- Joins a vertical axis to the carriage of a gantry so that the axis can be hung and removed as one unit.
- Positions are (along, height) in mm from the carriage's middle.
- Carriage side: flat face with M8 threads at (±92, ±62) and 8 mm dowels at (±92, 38), 10 mm proud. On that face sits a 5 mm sheet mast, 140 mm wide, from height 0 upward, with screw heads 3.3 mm tall.
- Vertical axis side: a slide 116 mm wide with M8 threads at (±25, -66) and (±25, 46), and dowels of 8 mm at (25, -32) and (-25, 12). Its screws can only be reached from the carriage side.
- A cable bracket sits on the front with two M6 at (-92, -12) and (-92, 16).
- Braking load: about 1.6 kN along, 500 Nm in the plate's plane.
- Keep it under 35 mm thick. 150 a year.

The two screw patterns must be tightened from opposite sides. The slide's four M8 go in from the back while the axis lies on the bench. The four at ±92 mm go in from the front, clear of the 116 mm wide slide, and are the ones that a fitter undoes later to take the axis off.

The mast decides the thickness. A recess 142 mm wide and 9 mm deep, from height -10 to the top edge, swallows its 5 mm sheet and 3.3 mm heads. The slide's upper two screws lie in that recess, and their heads must not rise above its floor, so all four are sunk 9 + 8 = 17 mm. With 13 mm left under them, the plate is 30 mm thick.

It is milled from 6061 plate in two set-ups, 220 x 169 mm, and anodised. On each face one dowel has a round hole and the other a slot pointing toward it. The axis thus returns to the same place without the dowels fighting each other.

The model, in CadQuery:

```python
"""Adapter plate. x runs along and z upward from the carriage's middle; y = 0 lies 197 mm behind the carriage's face, so that face is at y = -197 and the slide's at y = -227."""

import math
import cadquery as cq

SIDES = (-1, 1)
LEAD_IN = 0.5
PITCH = {3: 0.5, 4: 0.7, 5: 0.8, 6: 1, 8: 1.25, 10: 1.5}
TAP_DRILL = {3: 2.5, 4: 3.3, 5: 4.2, 6: 5, 8: 6.8, 10: 8.5}
CLEARANCE = {3: 3.4, 4: 4.5, 5: 5.5, 6: 6.6, 8: 9, 10: 11}
COUNTERBORE = {4: 8, 5: 10, 6: 11, 8: 15}
DOWEL, DOWEL_LENGTH = 8, 20
DOWEL_SLOT_TRAVEL = 2
DOWEL_SLOT_PLAY = 0.02
BEAM_TOP = 84.5
PLATE_FACE, ADAPTER_FACE, ADAPTER_HALF, RECESS_DEPTH = -197, -227, 110, 9
ADAPTER_SCREWS = [(a * 92, b * 62) for a in SIDES for b in SIDES]
ADAPTER_DOWELS = [(s * 92, 38) for s in SIDES]
Z_SLIDE_SCREWS = [(s * 25, z) for s in SIDES for z in (-66, 46)]
Z_SLIDE_DOWELS, Z_SCREW_SEAT = [(25, -32), (-25, 12)], -214
MAST_HALF = 70
CRADLE_SCREWS = [(-92, -12), (-92, 16)]


def tapped(body, size, depth, points):
    """A blind thread has three pitches of run-out."""
    return (
        body.pushPoints(points).hole(TAP_DRILL[size], depth + 3 * PITCH[size])
        .pushPoints(points).hole(size, depth)
    )


def counterbored(body, size, sink_depth, points):
    return body.pushPoints(points).cboreHole(CLEARANCE[size], COUNTERBORE[size], sink_depth)


def reamed(body, d, depth, points):
    """A blind reamer has half a millimetre of run-out."""
    return (
        body.pushPoints(points).hole(d - 0.2, depth + 0.5)
        .pushPoints(points).cskHole(d, d + 2 * LEAD_IN, 90, depth)
    )


def dowel_slot(body, d, depth, first, second):
    """For the second of two dowels; it points at the first, and so only keeps the piece from turning."""
    angle = math.degrees(math.atan2(first[1] - second[1], first[0] - second[0]))
    return (
        body.pushPoints([second])
        .slot2D(d + DOWEL_SLOT_TRAVEL, d + DOWEL_SLOT_PLAY, angle)
        .cutBlind(-depth)
    )


def swapped(spots):
    """The back's workplane has z before x."""
    return [(z, x) for x, z in spots]


ADAPTER_THICK = PLATE_FACE - ADAPTER_FACE
SEAT_DEPTH = DOWEL_LENGTH / 2 + 1
FRONT = cq.Workplane("XZ", origin=(0, ADAPTER_FACE, 0))
BACK = cq.Workplane("ZX", origin=(0, PLATE_FACE, 0))

# room for the chain mast
recess = (
    cq.Workplane("XZ", origin=(0, PLATE_FACE, 0))
    .center(0, (2 * BEAM_TOP - 10) / 2)
    .rect(2 * (MAST_HALF + 1), 2 * BEAM_TOP + 10)
    .extrude(RECESS_DEPTH)
    .edges("|Y").fillet(10.5)
)

part = (
    cq.Workplane("XY")
    .box(2 * ADAPTER_HALF, ADAPTER_THICK, 2 * BEAM_TOP)
    .translate((0, (ADAPTER_FACE + PLATE_FACE) / 2, 0))
    .cut(recess)
)

part = part.copyWorkplane(FRONT)
part = counterbored(part, 8, 9, ADAPTER_SCREWS)
part = tapped(part, 6, 12, CRADLE_SCREWS)
part = reamed(part, DOWEL, SEAT_DEPTH, Z_SLIDE_DOWELS[:1])
part = dowel_slot(part, DOWEL, SEAT_DEPTH, *Z_SLIDE_DOWELS)

part = part.copyWorkplane(BACK)
part = counterbored(part, 8, PLATE_FACE - Z_SCREW_SEAT, swapped(Z_SLIDE_SCREWS))
part = reamed(part, DOWEL, SEAT_DEPTH, swapped(ADAPTER_DOWELS[:1]))
part = dowel_slot(part, DOWEL, SEAT_DEPTH, *swapped(ADAPTER_DOWELS))

result = part
```
